- Cross member of a wheelchair's tilting seat frame. It carries the rear of the cushion and takes the push of the actuator that levels the seat.
- Datum: the seat's middle plane and the underside of the cushion board.
- It spans two side plates whose inner faces are 444 apart; its top touches the board.
- The board has M6 nuts 150 left and right of the middle, for button-head screws 10.5 across the head, put in from below.
- The actuator's two lugs straddle a plane 30 right of the middle.
- Load through the lugs: 6.3 kN, rearward and rising at 15 degrees.
- Sheltered but damp. 300 a year.

The push is mostly horizontal, so the section should be wide rather than deep. I choose a 60 × 25 × 2 tube laid flat, sawn to 444 and welded between the side plates.

Taken as simply supported, it bends with 663 N m horizontally and 177 N m vertically. With section moduli of about 4,760 and 2,790 mm³ that makes 139 + 63 = about 200 MPa. A 40 × 20 × 2 tube would reach about 420 MPa and yield even in S355. S355 leaves a margin here that S235 would not.

At each cushion screw the upper wall has a 6.6 hole and the lower wall one of 12. The head passes inside and clamps only the upper wall, so a short screw does and the tube isn't crushed.

The model, in FreeCAD:

```python
"""Lever rail. The origin is the centre of its right end, 222 from the seat's middle plane and 12.5 under the board; x points rearward, y up and z to the left."""

import FreeCAD as App
import Part
from FreeCAD import Vector

CLEAR = {3: 3.4, 4: 4.5, 5: 5.5, 6: 6.6, 8: 9, 10: 11}
SEAT_Y = 222
LEVER_RAIL = (60, 25, 2)
HEAD_HOLE = 12
BOARD_SCREW_Y = 150


def drilled(shape, d, depth, at, along):
    """A hole from at."""
    return shape.cut(Part.makeCylinder(d / 2, depth, at, along))


def cross_hole(shape, d, at, along, span):
    return drilled(shape, d, span, at - along * (span / 2), along)


def rounded_bar(w, h, r, length):
    bar = Part.makeBox(w, h, length, Vector(-w / 2, -h / 2, 0))
    corners = [e for e in bar.Edges if abs(e.CenterOfMass.z - length / 2) < 1e-6]
    return bar.makeFillet(r, corners)


def box_tube(section, length):
    """Cold-formed hollow section."""
    w, h, wall = section
    outer = rounded_bar(w, h, wall + 0.5, length)
    inner = rounded_bar(w - 2 * wall, h - 2 * wall, 0.5, length)
    return outer.cut(inner)


section = LEVER_RAIL

part = box_tube(section, 2 * SEAT_Y)
for y in (-BOARD_SCREW_Y, BOARD_SCREW_Y):
    at = Vector(0, 0, SEAT_Y + y)
    part = cross_hole(part, CLEAR[6], at, Vector(0, 1, 0), section[1])
    part = drilled(part, HEAD_HOLE, section[1], at, Vector(0, -1, 0))

result = part
Part.show(result)
```
